- The two sides of a small wooden tower must stay parallel and square near the top, where a boom pulls them about. This part ties them at the rear.
- Datum: the tower's middle plane. The sides are 3 mm sheets with inner faces 20 mm either side of it.
- Each has a level notch in its rear edge, 3.2 mm high and about 3 mm deep.
- The boom's links turn just outside the sides, from 23.3 to 26.3 mm out. Their round ends, 9 mm in radius, lie above and below the notches and leave a gap of 10 mm there.
- Loads are a few newtons sideways, from handling and swinging.
- It goes on from behind, after the sides are up, with wood glue.
- 20,000 a year.

The shafts through the tower can slide in their holes, so they don't set the distance between its sides; this brace does. I make it a level plate of 3 mm plywood, routed from sheet. At that thickness it passes between the links' round ends with 3.5 mm above and below.

Two notches, 3.2 mm wide and 3 mm deep, halve over the notches in the sides. Each side is then held on both faces, and the glue has wood to grip in both directions.

The plate is a crescent 66 mm long. Its ends run 10 mm past the sides, which leaves solid wood outside each notch. The curved back gives 13 mm of height in the middle and still leaves about 4 mm over the notch where the crescent thins. A shallow arch of 3 mm lightens the inner edge. The tips are rounded by 0.5 mm, and the notches have corner reliefs so that they seat.

CAD program (build123d, mm):

```python
"""Tower brace."""

from build123d import *

PLY = 3  # routed, as the shop has no die for plywood
GLUE_LINE = 0.1
SLOT = PLY + 2 * GLUE_LINE  # takes sheet of 3.0 to 3.2
LEAD_IN = 0.5
RELIEF_R, RELIEF_OFFSET = 0.8, 0.7  # the router's relief in each inside corner
CHEEK_Y = 20  # from the tower's middle plane to the inner face of each side
TOWER_BRACE_L = 66
TOWER_BRACE_H = 13
TOWER_ARCH_L, TOWER_ARCH_H = 30, 3
HALVING = 3  # depth of each notch where the brace crosses a side


def notch(x, y, direction, depth=2 * HALVING):
    """Cuts a slot for a crossing sheet, from its floor at x, y outward."""
    with Locations(Location((x, y), direction)):
        Rectangle(depth, SLOT, align=(Align.MIN, Align.CENTER), mode=Mode.SUBTRACT)


def holes(diameter, *places):
    with Locations(*places):
        Hole(diameter / 2)


def ease_corners(sheet, profile):
    """Gives each square outside corner of a sheet a lead-in, and each inside one a relief, so that crossing sheets enter and seat."""
    face, outside, reliefs = profile.sketch.face(), [], []
    for corner in map(Vector, face.vertices()):
        ways = [e.tangent_at(end) * (1 - 2 * end) for e in face.edges() for end in (0, 1) if (e @ end - corner).length < 1e-4]
        if abs(ways[0].dot(ways[1])) < 0.5:
            centre = corner + (ways[0] + ways[1]).normalized() * RELIEF_OFFSET
            if face.is_inside(centre):
                outside.append(sheet.edges().filter_by(Axis.Z).sort_by_distance(corner)[0])
            else:
                reliefs.append(centre)
    if outside:
        chamfer(outside, LEAD_IN)
    if reliefs:
        holes(2 * RELIEF_R, *reliefs)


length = TOWER_BRACE_L
height = TOWER_BRACE_H
arch_length = TOWER_ARCH_L
arch_height = TOWER_ARCH_H
notch_y = CHEEK_Y

with BuildPart() as brace:
    with BuildSketch() as profile:
        with BuildLine():
            ThreePointArc((0, -length / 2), (height, 0), (0, length / 2))
            Line((0, length / 2), (0, arch_length / 2))
            ThreePointArc((0, arch_length / 2), (arch_height, 0), (0, -arch_length / 2))
            Line((0, -arch_length / 2), (0, -length / 2))
        make_face()
        fillet(profile.vertices().filter_by(lambda v: abs(v.Y) > notch_y), LEAD_IN)
        for side in (1, -1):
            notch(HALVING, side * (notch_y + PLY / 2), 180)
    extrude(amount=PLY)
    ease_corners(brace, profile)

result = brace.part
```
